Link between a welding robot's shoulder and elbow, held on one side at both ends. Datum: shoulder axis in the plane of both reducers' faces; z toward the elbow, y outward, x rearward; mm.

- Shoulder reducer: 160 mm spigot, 4 deep, twelve M10 on 126. Peak 1960 N m.
- Elbow reducer at z = 680: 112 mm spigot, 4 deep, ten M10 on 80. Peak 1000 N m.
- Both reducers need a grease outlet on their axis.
- 40 mm bumpers, centred at y = −27, must meet the arm at radius 140 from the shoulder, 58° ± 14° from x toward z, and at radius 108 from the elbow, −75° ± 12°.
- 8 mm gauge pins: (0, 127) from the shoulder, (26, −97) from the elbow.
- A cable harness enters and leaves through the outer side at z = 222 and 478, through 68 × 118 plates with M5 on 52 × 102. Outside, it runs beyond y = 130.
- Keep it light: its weight loads the shoulder. 500 yearly.

Light, hollow and open for cables: that points to a cored sand casting in A356-T6.

The body is a rectangular tube with full, rounded corners and 7 mm walls, bowed outward between its bosses. At its narrowest it is 126 mm wide and 72 thick, with a section modulus near 70 000 mm³ in the plane of swing. Even the shoulder's full peak gives only 1960 N m / 70 000 mm³ = 28 MPa there. The two cable windows, 42 × 88, lie in the middle of the outer wall, where swinging bends it least.

The bosses, 212 and 162 mm across, are open on the outside, so that the carrier screws go in from there through an 18 mm flange. A tapped hole on each axis takes a grease plug.

Cast lugs meet the bumpers, with webs into the bosses to carry the blow. Both reducer seats are milled from the same side in one set-up, which keeps the two axes parallel.

CAD program (FreeCAD, mm):

```python
"""Lower arm. The plane of the reducers' faces, y = 0 in the brief, is y = 100 here."""

import math
import FreeCAD as App
import Part
from FreeCAD import Vector

ARM_L = 680
PITCH = {5: 0.8}
CLEAR = {10: 11}
STOCK = 3  # left on cast faces for machining
DRAFT = math.tan(math.radians(1.5))
LEAD_IN = 0.5
ZERO_PIN = 8
CENTRE = (0, 0)


def polar(r, angle, at=CENTRE):
    return at[0] + r * math.cos(math.radians(angle)), at[1] + r * math.sin(math.radians(angle))


def ring(d, count, first=0, at=CENTRE):
    return [polar(d / 2, first + 360 * k / count, at) for k in range(count)]


def grid(du, dv, at=CENTRE):
    return [(at[0] + a * du / 2, at[1] + b * dv / 2) for a, b in ((-1, -1), (1, -1), (1, 1), (-1, 1))]


def rect(u0, u1, v0, v1, r=0):
    return [(u0 + r, v0 + r, r), (u1 - r, v0 + r, r), (u1 - r, v1 - r, r), (u0 + r, v1 - r, r)]


def oblong(du, dv, r=0, at=CENTRE):
    return rect(at[0] - du / 2, at[0] + du / 2, at[1] - dv / 2, at[1] + dv / 2, r)


def corners(points):
    """The outline of a polygon whose corners (u, v) or (u, v, r) are rounded."""
    if sum(a[0] * b[1] - a[1] * b[0] for a, b in zip(points, points[1:] + points[:1])) < 0:
        points = points[::-1]
    circles = []
    for before, (u, v, *r), after in zip(points[-1:] + points[:-1], points, points[1:] + points[:1]):
        a, b = (Vector(p[0] - u, p[1] - v, 0).normalize() for p in (before, after))
        r = r[0] if r else 0
        turn = b.cross(a).z
        shift = (a + b) * (r / abs(turn)) if r else Vector()
        circles.append((u + shift.x, v + shift.y, math.copysign(r, turn)))
    return circles


def sector(r0, r1, a0, a1, corner, at=CENTRE):
    return corners([(*polar(r, a, at), corner) for r, a in ((r0, a0), (r1, a0), (r1, a1), (r0, a1))])


def inset(outline, by):
    return [(u, v, r - by) for u, v, r in outline]


def sketch(outline):
    """A face in the XY plane, bounded by the circles (u, v, r) and their tangents."""
    normals = []
    for a, b in zip(outline, outline[1:] + outline[:1]):
        du, dv = b[0] - a[0], b[1] - a[1]
        normals.append(math.degrees(math.atan2(dv, du) - math.acos((a[2] - b[2]) / math.hypot(du, dv))))

    def point(c, angle):
        return Vector(*polar(c[2], angle, c[:2]), 0)

    edges = []
    for k, c in enumerate(outline):
        first, last = normals[k - 1], normals[k]
        if abs(c[2]) > 1e-9:
            sweep = (last - first) % 360 if c[2] > 0 else -((first - last) % 360)
            edges.append(Part.Arc(point(c, first), point(c, first + sweep / 2), point(c, last)).toShape())
        edges.append(Part.LineSegment(point(c, last), point(outline[(k + 1) % len(outline)], last)).toShape())
    return Part.Face(Part.Wire(edges))


def section(outline, level):
    """The outline (x, z) as a face at y = level."""
    return sketch(outline).rotated(Vector(0, 0, 0), Vector(1, 0, 0), 90).translated(Vector(0, level, 0))


def prism(outline, start, end, edge=0):
    """Extrudes an outline between two levels; the edges of its last face may be rounded."""
    shape = section(outline, start).extrude(Vector(0, end - start, 0))
    if edge:
        shape = shape.makeFillet(edge, [e for e in shape.Edges if abs(e.CenterOfMass.y - end) < 0.01])
    return shape


def rod(at, d, start, end):
    return Part.makeCylinder(d / 2, abs(end - start), Vector(at[0], start, at[1]), Vector(0, math.copysign(1, end - start), 0))


def drafted(outline, levels):
    """A loft through (level, inset) of one outline."""
    return Part.makeLoft([section(inset(outline, by), level).OuterWire for level, by in levels], True, True)


def spun(profile, at=CENTRE):
    """Revolves a profile of (radius, level) or (radius, level, corner radius) about the axis through at."""
    base = Vector(at[0], 0, at[1])
    return sketch(corners(profile)).translated(base).revolve(base, Vector(0, 1, 0), 360)


def blind_holes(way, points, level, d, depth, core, drilled, tip=140):
    """Holes with a drilled tip; way is 1 if they open toward +y, -1 if toward -y."""
    end = drilled + core / 2 / math.tan(math.radians(tip / 2))
    profile = dict.fromkeys([(0, 0), (d / 2, 0), (d / 2, depth), (core / 2, depth), (core / 2, drilled), (0, end)])
    return [spun([(r, level - way * deep) for r, deep in profile], at) for at in points]


def arm_section(s, y0, y1, half, n=4.5):
    """A full, nearly rectangular section across the lower arm; both halves lean in from the parting."""
    y, thick, edges = (y0 + y1) / 2, (y1 - y0) / 2, []
    lean = DRAFT * half
    for high in (half, -half):
        fine = []
        for k in range(401):
            t = k * math.pi / 400
            r = abs(math.sin(t)) ** (2 / n) if 0 < k < 400 else 0
            fine.append(Vector(high * r, y + (thick - lean * r) * math.copysign(abs(math.cos(t)) ** (2 / n), math.cos(t)), s))
        run = [0]
        for a, b in zip(fine, fine[1:]):
            run.append(run[-1] + (b - a).Length)
        points = [fine[0]]
        for k in range(1, 12):
            at = run[-1] * k / 12
            i = sum(d <= at for d in run) - 1
            points.append(fine[i] + (fine[i + 1] - fine[i]) * ((at - run[i]) / (run[i + 1] - run[i])))
        points.append(fine[-1])
        first, last = (Vector(way * high, -lean, 0).normalize() * (run[-1] / 12) for way in (1, -1))
        edges.append(spline(points, first, last))
    return Part.Wire(edges)


def spline(points, first, last):
    """A cubic spline through evenly timed points, with the given derivatives at its ends."""
    count = len(points)
    slopes = [first] + [Vector()] * (count - 2) + [last]
    for _ in range(60):  # relaxes to a continuous curvature
        for k in range(1, count - 1):
            slopes[k] = ((points[k + 1] - points[k - 1]) * 3 - slopes[k - 1] - slopes[k + 1]) * 0.25
    poles = [points[0], points[0] + first * (1 / 3)]
    for k in range(1, count - 1):
        poles.append((points[k] + slopes[k] * (1 / 3)) * 2 - (points[k + 1] - slopes[k + 1] * (1 / 3)))
    poles += [points[-1] - last * (1 / 3), points[-1]]
    curve = Part.BSplineCurve()
    curve.buildFromPolesMultsKnots(poles, [4] + [1] * (count - 2) + [4], [float(k) for k in range(count)], False, 3)
    return curve.toShape()


def arm_loft(rows):
    return Part.makeLoft([arm_section(*row) for row in rows], True, False, False, 8)


CARRIER_Z = 50
CARRIER_SEAT = 4
REDUCER_2 = (160, ring(126, 12, 15))  # carrier, its screws
REDUCER_3 = (112, ring(80, 10))
STOP_2 = (140, 58, 14)  # radius of the lug's circle, the lug's angle from +x toward +z, half of its width in degrees
STOP_3 = (108, -75, 12)
SEAT_2_Y = 50
ZERO_2_R = 127
ARM_FACE = SEAT_2_Y + CARRIER_Z
ARM_ROWS = [(10, 106, 160, 101), (90, 107, 171, 93), (170, 113, 184, 80), (250, 120, 193, 70), (340, 124, 197, 65), (430, 122, 194, 63), (510, 116, 184, 65), (590, 108, 165, 69), (670, 105, 146, 74)]  # z, inner y, outer y, half width
ARM_WALL = 7
ARM_BOSSES = [(CENTRE, 106, 166, REDUCER_2), ((0, ARM_L), 81, 152, REDUCER_3)]  # centre, radius, outer y
ARM_FLANGE = ARM_FACE + 18
WINDOWS, WINDOW_Y, WINDOW = [222, 478], 199, (42, 88)
WINDOW_SCREWS = grid(52, 102)
PLATE_SCREWS = [(u, z + v) for z in WINDOWS for u, v in WINDOW_SCREWS]
LUG_Y = 60
LUGS = [sector(stop_r - 18, stop_r + 22, lug - half, lug + half, 4, at) for (stop_r, lug, half), (at, *_) in zip((STOP_2, STOP_3), ARM_BOSSES)]
LUG_ROOTS = [(sector(r - 10, stop_r + 27, lug - half - 3, lug + half + 3, 9, at), ARM_FACE + high) for (stop_r, lug, half), (at, r, *_), high in zip((STOP_2, STOP_3), ARM_BOSSES, (30, 22))]  # webs into the bosses: outline, outer y
ZERO_3 = polar(STOP_3[0] - 8, STOP_3[1])


def carrier_holes(reducer, at):
    return [(at[0] + u, at[1] + v) for u, v in reducer[1]]


ARM_HELD = [carrier_holes(reducer, at)[k] for at, _, _, reducer in ARM_BOSSES for k in (1, 4, -4, -1)]


def arm_cuts():
    face = ARM_FACE - CARRIER_SEAT
    # clamping: room for the fixture's screws
    cuts = [blind_holes(-1, ARM_HELD, face - STOCK, 15, 13, 15, 13, 118)]
    for at, r, y, reducer in ARM_BOSSES:
        seat, screws = reducer[0] / 2, carrier_holes(reducer, at)
        # face of the boss
        cuts.append([rod(at, 2 * r - 6, face - STOCK - 0.5, face)])
        # seat of the carrier
        cuts.append([spun([(0, face), (seat + LEAD_IN, face), (seat, face + LEAD_IN), (seat, ARM_FACE), (0, ARM_FACE)], at)])
        # carrier screws
        cuts.append([rod(p, CLEAR[10], ARM_FACE, ARM_FLANGE + STOCK) for p in screws])
        # seats of the carrier screws
        cuts.append([rod(p, 18, ARM_FLANGE + STOCK, ARM_FLANGE) for p in screws])
        # grease pocket
        cuts.append(blind_holes(-1, [at], face - STOCK, 16, 12, 16, 12, 118))
        # grease plug
        cuts.append([rod(at, 10, ARM_FLANGE + STOCK, ARM_FACE)])
    # zero pins
    cuts.append(blind_holes(-1, [(0, ZERO_2_R)], face, ZERO_PIN, 12, ZERO_PIN - 0.2, 12, 118))
    cuts.append(blind_holes(-1, [(ZERO_3[0], ARM_L + ZERO_3[1])], LUG_Y, ZERO_PIN, 12, ZERO_PIN - 0.2, 12, 118))
    # pads of the cable plate
    for z in WINDOWS:
        cuts.append([prism(oblong(84, 134, 14, (0, z)), WINDOW_Y + STOCK + 0.5, WINDOW_Y)])
    # cable plate
    cuts.append(blind_holes(1, [p for p in PLATE_SCREWS if not WINDOWS[0] < p[1] < WINDOWS[1]], WINDOW_Y, 5, 11, 5 - PITCH[5], 11 + 3 * PITCH[5]))
    cuts.append([rod(p, 5, WINDOW_Y, WINDOW_Y - 15) for p in PLATE_SCREWS if WINDOWS[0] < p[1] < WINDOWS[1]])
    return cuts


def arm_outside():
    shape = arm_loft(ARM_ROWS)
    face = ARM_FACE - CARRIER_SEAT - STOCK
    pieces = []
    for at, r, y, _ in ARM_BOSSES:
        pieces.append(spun([(0, face), (r - 5, face), (r, face + 9, 6), (r, y, 11), (0, y)], at))
    for z in WINDOWS:
        pieces.append(drafted(oblong(68, 118, 12, (0, z)), [(160, -7), (WINDOW_Y + STOCK, 0)]))
    for lug, (root, y) in zip(LUGS, LUG_ROOTS):
        pieces.append(prism(lug, ARM_FACE, LUG_Y, 3))
        pieces.append(prism(root, ARM_FACE - 2, y, 6))
    pieces.append(spun([(0, face + STOCK), (12, face + STOCK, 2), (15, ARM_FACE + 14), (0, ARM_FACE + 14)], (0, ZERO_2_R)))  # the boss of the zero pin
    for piece in pieces:
        shape = shape.fuse(piece)
    return shape.removeSplitter()


def arm_rooms():
    shape = arm_loft([(z, y0 + ARM_WALL, y1 - ARM_WALL, half - ARM_WALL) for z, y0, y1, half in ARM_ROWS[1:-1]])
    for at, r, y, _ in ARM_BOSSES:
        shape = shape.cut(rod(at, 2 * r - 2, 90, 200))
    shape = shape.cut(prism(inset(LUG_ROOTS[0][0], -2), 90, 200))
    shape = shape.cut(prism(inset(LUG_ROOTS[1][0], -2), 90, LUG_ROOTS[1][1] + 1))
    for at, r, y, _ in ARM_BOSSES:
        shape = shape.fuse(spun([(0, ARM_FLANGE + STOCK), (r - 14, ARM_FLANGE + STOCK, 6), (r - 12, y + 30), (0, y + 30)], at))
    for z in WINDOWS:
        shape = shape.fuse(prism(oblong(*WINDOW, 14, (0, z)), 155, WINDOW_Y + 25))
    return shape.removeSplitter()


arm = arm_outside().cut(arm_rooms())
for tools in arm_cuts():
    arm = arm.cut(tools)

result = arm.removeSplitter()
Part.show(result)
```
